A robot's forearm leaves its elbow joint at a right angle, and this piece carries it round the corner under a peak of 150 N m, with wires running through. On the joint side, taken as datum, it meets a 116 mm joint by a spigot 110.94 mm across and 6 mm long, with ten M4 screws on a 100 mm circle (30° steps, none at 0° or 180°) that reach 7.2 mm past the spigot, an M3 alignment screw at 0°, 3.2 mm in, and a 21 mm nose that reaches 16 mm in. The forearm's axis points to 0°, 56.15 mm from the datum; its collar, 71.92 mm across and 20 mm long with an 80 mm shoulder, stops 63 mm from the joint's axis and has a cross hole for a 3 mm pin, 14 mm from the shoulder on the datum's side. The maker needs 3,000 a year.

The shape is a hollow bend that narrows from 116 to 80 mm, so I die-cast it in A380. Two slides form the inside, one through the coupling and one through the neck, and they shut on each other at a drafted face.

The general wall is 3 mm, too thin for M4 threads, so a 6.5 mm wide rib stands under each screw. Coupling recess and forearm socket are milled from 0.5 mm of stock, because they set the two axes.

The socket is 72 mm across, which leaves 0.04 mm for glue round the collar. Over the 20 mm lap, 150 N m shears it by about 1.8 MPa. I mill the socket 24.5 mm deep so that the cutter goes right through the two ribs behind the neck and leaves no slivers. The cross pin is driven from inside the coupling, at 0°, where no screw or rib is in the way. Powder paint finishes the outside.

CAD program (build123d, mm):

```python
"""Elbow counterpart."""

import math
from functools import cache
from types import SimpleNamespace as Sizes
from build123d import *

WRIST_OFFSET = 109.15
PITCH = {2.5: 0.45, 3: 0.5, 4: 0.7, 6: 1, 8: 1, 12: 1.5}  # M8 and M12 are fine threads
LEAD, STOCK, DRAFT = 0.4, 0.5, 0.8
TAPER = math.tan(math.radians(DRAFT))
FOOT, FLANGE_RIM, SPIGOT, ALIGN_AT = 7, 2, 6, 3.2
LARGE = Sizes(
    name="Large", r=58, port_z=65.2, port_x=70.65, rim_z=102, wall=3,
    cap=[(2.2, 55.4, 127, 0.075), (2.8, 54.5, 134.3, 0), (6, 43, 136.5, 0)], crown=139.5, cap_wall=2.5, label=(40, 108),
    screw=4, bolt_r=50, places=12, twist=12, spigot_r=55.5, keyhole=9, hub_r=45, bolt=16, crest_r=56.9, ring_neck=0.7,
    # size 25 strain wave gear
    gear_z=6, spline_top=16, race_z=18, hat_z=36.7, gear_top=40, pitch_r=32, spline_r=42.5, race_r=44, gear_r=55,
    spline_bolt_r=38.5, gear_bolt_r=51, gear_bolts=12, spline_bolts=16, spline_bolt=25, gear_bolt=30, gear_head="ISO4762", counterbore=8,
    # motor, shaft and cable tube
    stator_r=42.5, stator_z=45, stator_top=81, end_turn=6, gap_r=25, deck=87.5, lead_r=34, lead_slot=(17.5, 9),
    front=(6804, 20, 32, 7), rear=(6805, 25, 37, 7), steady=(6702, 15, 21, 4), front_z=-1, seal=(28, 35),
    rear_boss=Sizes(r=22, length=4), snap_ring=Sizes(groove=38.2, width=2.3, thick=1.5), wave=Sizes(width=3, strip=0.4, free=2.1, newtons=75),
    shaft_bore=16, cam_d=24, cam_flats=21, cam_top=18, collar_d=32, rotor_d=28, tail_d=22, tube=(15, 12), nose=10,
    # brake, encoders and board
    brake=(46, 90), lobe=10, arm_width=8.5, arm_root=10, shim_d=30, clutch_d=32, disc_spring=Sizes(strip=0.55, free=1.35, pair=1.55, newtons=240), circlip=(21, 1.2),
    magnet_d=34.5, sensor_r=13.5, disc_r=30, head_angle=-90, plate_r=38, board_r=49.5, plug_r=44, riser_r=51.7,
    post_r=46.5, posts=(45, 135, 225, 315), pad=(24, 8, 39), power_d=2.1, phase_d=2, loop=44.8, lead_angle=-6, risers=(0.5, -12, 9, 12),
    plugs=[("J1", "Spade lug", -16), ("J7", "Spade lug", -7), ("J2", "Spade lug", -25), ("J8", "Spade lug", -34),
           ("J3", "Bus plug", -58), ("J4", "Bus plug", 5), ("J5", "Large motor plug", 24), ("J6", "Encoder plug", -90)],
    rated=108, peak=150)
SMALL = Sizes(
    name="Small", r=37.5, port_z=47.3, port_x=47.35, rim_z=72, wall=2.5,
    cap=[(0.5, 36.6, 93, 0.04), (0.6, 36.2, 100.6, 0), (1, 27, 102.4, 0)], crown=104.5, cap_wall=2, label=(28, 78),
    screw=3, bolt_r=31, places=10, twist=15, spigot_r=35.5, keyhole=6.8, hub_r=27, bolt=14, crest_r=36.5, ring_neck=0.5,
    # size 14 strain wave gear
    gear_z=5, spline_top=11.5, race_z=13.5, hat_z=26, gear_top=28.5, pitch_r=18, spline_r=25, race_r=27, gear_r=35,
    spline_bolt_r=22, gear_bolt_r=32, gear_bolts=8, spline_bolts=8, spline_bolt=20, gear_bolt=20, gear_head="ISO7380", counterbore=6,
    # motor, shaft and cable tube
    stator_r=25, stator_z=32.5, stator_top=50.5, end_turn=3.5, gap_r=15, deck=54.5, lead_r=19.3, lead_slot=(9.6, 5.6),
    front=(6802, 15, 24, 5), rear=(6803, 17, 26, 5), steady=(6700, 10, 15, 4), front_z=-0.5, seal=(18, 24),
    rear_boss=Sizes(r=15.2, length=3), snap_ring=Sizes(groove=26.8, width=1.75, thick=1.2), wave=Sizes(width=2.4, strip=0.35, free=1.7, newtons=60),
    shaft_bore=11, cam_d=17, cam_flats=15.4, cam_top=12.5, collar_d=22, rotor_d=19, tail_d=15, tube=(10, 7), nose=5,
    # brake, encoders and board
    brake=(28.5, 90), lobe=8.4, arm_width=5, arm_root=4, shim_d=21, clutch_d=21, disc_spring=Sizes(strip=0.3, free=0.8, pair=0.95, newtons=65), circlip=(14.3, 1),
    magnet_d=30, sensor_r=11.2, disc_r=19, head_angle=-120, plate_r=23.5, board_r=31.3, plug_r=27, riser_r=32.8,
    post_r=29, posts=(60, 180, 300), pad=(16, 5, 26), power_d=1.7, phase_d=1.3, loop=42, lead_angle=13, risers=(-5, -2, -8, -11),
    plugs=[("J1", "Power plug", -1), ("J2", "Power plug", 19),
           ("J3", "Bus plug", -43), ("J4", "Bus plug", -30), ("J5", "Small motor plug", 39), ("J6", "Encoder plug", -120)],
    rated=11, peak=28)
LAP = 20
ELBOW_Z = LARGE.port_x + SMALL.port_z + SMALL.port_x - WRIST_OFFSET  # the forearm's axis, from the elbow's coupling face
ELBOW_NECK = 63
ELBOW_NECK_R = 40
ELBOW_SOCKET_R = 36
ELBOW_WALL = 3
ELBOW_SOCKET = LAP + 4.5  # deep enough to cut right through the two screw ribs behind the neck
ELBOW_SLEEVE_R, ELBOW_PIN_AT = 39.5, 14


def polar(r, angle, z=0.0):
    return Vector(r * math.cos(math.radians(angle)), r * math.sin(math.radians(angle)), z)


def spin(angle):
    return Rot(0, 0, angle)


def coupling_angles(s):
    """Evenly spaced, less the two places in line with the alignment screw."""
    return [k * 360 / s.places for k in range(s.places) if k % (s.places // 2)]


def contour(profile):
    """Corners (r, z), (r, z, chamfer) or (r, z, -radius) as points (r, z, radius of the arc that ends there; + is clockwise)."""
    points = []
    for k, (r, z, *edge) in enumerate(profile):
        if not edge:
            points.append((r, z, 0))
            continue
        here = Vector(r, z)
        back, on = ((Vector(*profile[n % len(profile)][:2]) - here).normalized() for n in (k - 1, k + 1))
        leg = edge[0] if edge[0] > 0 else -edge[0] / math.tan(math.radians(back.get_angle(on)) / 2)
        start, end = here + back * leg, here + on * leg
        points += [(start.X, start.Y, 0), (end.X, end.Y, 0 if edge[0] > 0 else math.copysign(edge[0], back.cross(on).Z))]
    return points


def turned(profile):
    """A half section revolved about z."""
    points = contour(profile)
    with BuildPart() as part:
        with BuildSketch(Plane.XZ):
            with BuildLine():
                for start, end in zip(points[-1:] + points, points):
                    if end[2]:
                        RadiusArc(start[:2], end[:2], end[2])
                    else:
                        Line(start[:2], end[:2])
            make_face()
        revolve(axis=Axis.Z)
    return part.part


def ring(inner, outer, low, high):
    return turned([(inner, low), (outer, low), (outer, high), (inner, high)])


def drilled(points, way, d, depth):
    """A pattern of plain holes that enter at the points and run along way."""
    return Sizes(points=[Vector(p) for p in points], way=Vector(way), d=d, depth=depth, core=d, core_depth=depth, kind="drill")


def tapped(points, way, d, grip):
    """Tapped holes for screws that go grip deep; tap and drill each run two pitches further."""
    pitch = PITCH[d]
    return Sizes(**vars(drilled(points, way, d, grip + 2 * pitch)) | dict(core=d - pitch, core_depth=grip + 4 * pitch, kind="tap"))


def bores(*patterns):
    """The room that hole patterns take."""
    rooms = []
    for p in patterns:
        step = [(p.d / 2, p.depth), (p.core / 2, p.depth)] if p.core < p.d else []
        hole = turned([(0, 0), (p.d / 2, 0), *step, (p.core / 2, p.core_depth), (0, p.core_depth)])
        rooms += [Plane(at, z_dir=p.way) * hole for at in p.points]
    return rooms


def hoop(x, r, z, rise=0.0):
    """A section that is round seen from above and rises toward +x: its centre and two half axes."""
    return Vector(x, 0, z), Vector(r, 0, r * rise), Vector(0, r, 0)


def blend(hoops, halves=(1, -1)):
    """The skin from the first section to the last; those between them pull it, and set its tangents."""
    weights = [[1, math.sqrt(0.5), 1]] * len(hoops)
    return [Face.make_bezier_surface([[c + v * side, c + u * half + v * side, c + u * half] for c, u, v in hoops], weights)
            for half in halves for side in (1, -1)]


def lid(section):
    centre, u, v = section
    plane = Plane(centre, x_dir=u, z_dir=u.cross(v))
    return Face(Wire.make_circle(v.length, plane) if math.isclose(u.length, v.length) else Wire.make_ellipse(u.length, v.length, plane))


def sewn(faces):
    return Solid(Shell(faces)).fix()


UP = (0, 0, 1)


def seat_holes(s, seat):
    plane = Plane(seat)
    grip = s.bolt - SPIGOT - FLANGE_RIM - 0.5
    flat = plane.from_local_coords((0.4 - s.r, 0, -ALIGN_AT))
    return dict(coupling=tapped([plane.from_local_coords(polar(s.bolt_r, a, -SPIGOT)) for a in coupling_angles(s)], -plane.z_dir, s.screw, grip),
                spot=drilled([flat - plane.x_dir * 2], plane.x_dir, 6, 2),
                align=drilled([flat], plane.x_dir, 3.1, s.r - s.spigot_r))


def seat_recess(s):
    """What is machined from a cast seat: its face, and the recess with its lead-in."""
    return turned([(0, -SPIGOT), (s.spigot_r, -SPIGOT), (s.spigot_r, 0, LEAD), (s.r + 1, 0), (s.r + 1, 2), (0, 2)])


def seat_pocket_r(s):
    return s.spigot_r - STOCK - 0.3


def seat_core(s, depth):
    """The slide that forms a cast seat: the recess, and a pocket with a rib under each screw."""
    mouth = STOCK - SPIGOT
    with BuildPart() as core:
        with BuildSketch(Plane.XY.offset(mouth)) as pocket:
            Circle(seat_pocket_r(s))
            with Locations([spin(a) * Pos(s.bolt_r + 5, 0) for a in coupling_angles(s)]):
                SlotCenterToCenter(10, s.screw + 2.5, mode=Mode.SUBTRACT)
            fillet([v for v in pocket.vertices() if math.hypot(v.X, v.Y) > seat_pocket_r(s) - 0.1 and abs(v.Y) > 1], 1.5)
        extrude(amount=-depth - mouth, taper=DRAFT)
        add(turned([(0, mouth), (s.spigot_r - STOCK - 0.1, mouth), (s.spigot_r - STOCK + 0.2, STOCK), (0, STOCK)]))
    return core.part


ELBOW_SEAT = Rot(0, 180, 0)
ELBOW_MOUTH = Pos(ELBOW_NECK, 0, ELBOW_Z) * Rot(0, 90, 0)


def elbow_bend(inset=0.0):
    """A reducing bend from the coupling to the forearm, full at the back."""
    r, neck = LARGE.r - inset, ELBOW_NECK_R - inset
    hoops = [hoop(0, -r, FOOT), hoop(0, -r, 41 - inset / 2, -0.45),
             (Vector(24, 0, ELBOW_Z), Vector(inset - 34, 0, neck), Vector(0, -neck - 7, 0)),
             (Vector(ELBOW_NECK - 1, 0, ELBOW_Z), Vector(0, 0, neck), Vector(0, -neck, 0))]
    with BuildPart() as bend:
        add(sewn([*blend(hoops), lid(hoops[0]), lid(hoops[-1])]))
        add(ring(0, r, -STOCK, FOOT))
        add(ELBOW_MOUTH * ring(0, neck, -1, STOCK))
    return bend.part


def sleeve_end():
    """The drafted inner end of the neck's sleeve, where the two slides shut on each other."""
    return Plane((ELBOW_NECK - LAP - 1, 0, ELBOW_Z), z_dir=(1, 0, TAPER))


def elbow_sleeve():
    """Carries the collar's socket on into the bend"""
    with BuildPart() as sleeve:
        with BuildSketch(Plane.YZ.offset(ELBOW_NECK)):
            with Locations((0, ELBOW_Z + ELBOW_SLEEVE_R)):
                SlotCenterToCenter(2 * ELBOW_SLEEVE_R, 2 * ELBOW_SLEEVE_R, rotation=90)
        extrude(amount=-ELBOW_SOCKET - 2)
        split(bisect_by=sleeve_end())
    return sleeve.part


@cache
def elbow_core():
    with BuildPart() as room:
        add(elbow_bend(ELBOW_WALL))
        add(ring(0, LARGE.r, -1, SPIGOT))
    with BuildPart() as core:
        add(ELBOW_SEAT * seat_core(LARGE, ELBOW_Z + ELBOW_NECK_R - 1))
        add(room.part, mode=Mode.INTERSECT)
        add(elbow_sleeve(), mode=Mode.SUBTRACT)
    return core.part


@cache
def neck_core():
    r = ELBOW_SOCKET_R - STOCK
    with BuildPart() as core:
        add(ELBOW_MOUTH * turned([(0, -ELBOW_SOCKET), (r - 0.3, -ELBOW_SOCKET), (r + 0.2, STOCK), (0, STOCK)]))
        split(bisect_by=sleeve_end())
    return core.part


@cache
def elbow_casting():
    with BuildPart() as casting:
        add(elbow_bend())
        add(elbow_core(), mode=Mode.SUBTRACT)
        add(neck_core(), mode=Mode.SUBTRACT)
    return casting.part


def elbow_holes():
    """The collar's pin is driven from inside the coupling."""
    pin = drilled([(ELBOW_NECK - ELBOW_PIN_AT, 0, ELBOW_Z - ELBOW_SLEEVE_R - 1)], UP, 3, 6)
    return dict(pin=pin, **seat_holes(LARGE, ELBOW_SEAT))


with BuildPart() as part:
    add(elbow_casting())
    add(ELBOW_SEAT * seat_recess(LARGE), mode=Mode.SUBTRACT)
    add(ELBOW_MOUTH * turned([(0, -ELBOW_SOCKET), (ELBOW_SOCKET_R, -ELBOW_SOCKET), (ELBOW_SOCKET_R, 0, LEAD), (ELBOW_NECK_R + 1, 0), (ELBOW_NECK_R + 1, 2), (0, 2)]),
        mode=Mode.SUBTRACT)
    add(bores(*elbow_holes().values()), mode=Mode.SUBTRACT)

result = part.part
```
